The front of a spraying robot has a shallow recess with a control knob in the middle. We need a dark, smooth face plate that fills the recess and hides the potentiometer's nut.

- Recess: 133 × 91, 2 deep, corner radius 5.5, flat floor, centred on the knob's spindle.
- On the spindle, already fitted: a nut and washer, 11.6 across and 2.5 high above the recess floor.
- Knob: 40 mm across, its underside 3 above the recess floor. It must turn freely.
- No screws may show.
- It is wiped with a damp cloth and carries no load.
- Quantity: 1,000 a year.

This is a flat, glossy plate with one hole, so I cut it by laser from 2 mm black acrylic sheet. The surface comes finished with the sheet, and 1,000 a year need no mould.

Two millimetres bring it flush with the front and leave 1 mm under the knob. At 130 by 88 with 4 mm corners, it leaves an even border of 1.5 in the recess, which reads as a groove and hides small errors in placing it. The back is plain, for adhesive.

The hole is 20 across. It passes the 11.6 nut with 4.2 to spare all round, and the 40 mm knob covers it by 10 on every side.

CAD program (build123d, mm):

```python
"""Knob panel."""

import math
from build123d import *

PANEL_W = 130
PANEL_H = 88
PANEL_T = 2
CUT = Mode.SUBTRACT
CENTRE = [(0, 0)]


def rod(d, z0, z1, at=CENTRE, on=Plane.XY, mode=Mode.ADD, draft=0):
    """Round bosses or holes, d across at z0; with draft they narrow toward z1."""
    radii = [d / 2, d / 2 - abs(z1 - z0) * math.tan(math.radians(draft))][::1 if z1 > z0 else -1]
    with Locations(*[on.location * Pos(x, y, (z0 + z1) / 2) for x, y in at]):
        if draft:
            Cone(*radii, abs(z1 - z0), mode=mode)
        else:
            Cylinder(d / 2, abs(z1 - z0), mode=mode)


def oblong(w, l, r=0):
    with BuildSketch() as sketch:
        if r:
            RectangleRounded(w, l, r)
        else:
            Rectangle(w, l)
    return sketch.sketch


def pad(w, l, z0, z1, at=CENTRE, on=Plane.XY, mode=Mode.ADD, r=0, draft=0):
    """Rectangular pads or pockets, w by l at z0; with draft they narrow toward z1."""
    places = [on.location * Pos(x, y) for x, y in at]
    if not draft:
        extrude([(p * Pos(0, 0, min(z0, z1)) * oblong(w, l, r)).face() for p in places], abs(z1 - z0), dir=on.z_dir, mode=mode)
        return
    lean = abs(z1 - z0) * math.tan(math.radians(draft))
    for p in places:
        loft([p * Pos(0, 0, z0) * oblong(w, l, r), p * Pos(0, 0, z1) * oblong(w - 2 * lean, l - 2 * lean, r and r - lean)], ruled=True, mode=mode)


with BuildPart() as panel:
    pad(PANEL_W, PANEL_H, 0, PANEL_T, r=4)
    rod(20, 0, PANEL_T, mode=CUT)

result = panel.part
```
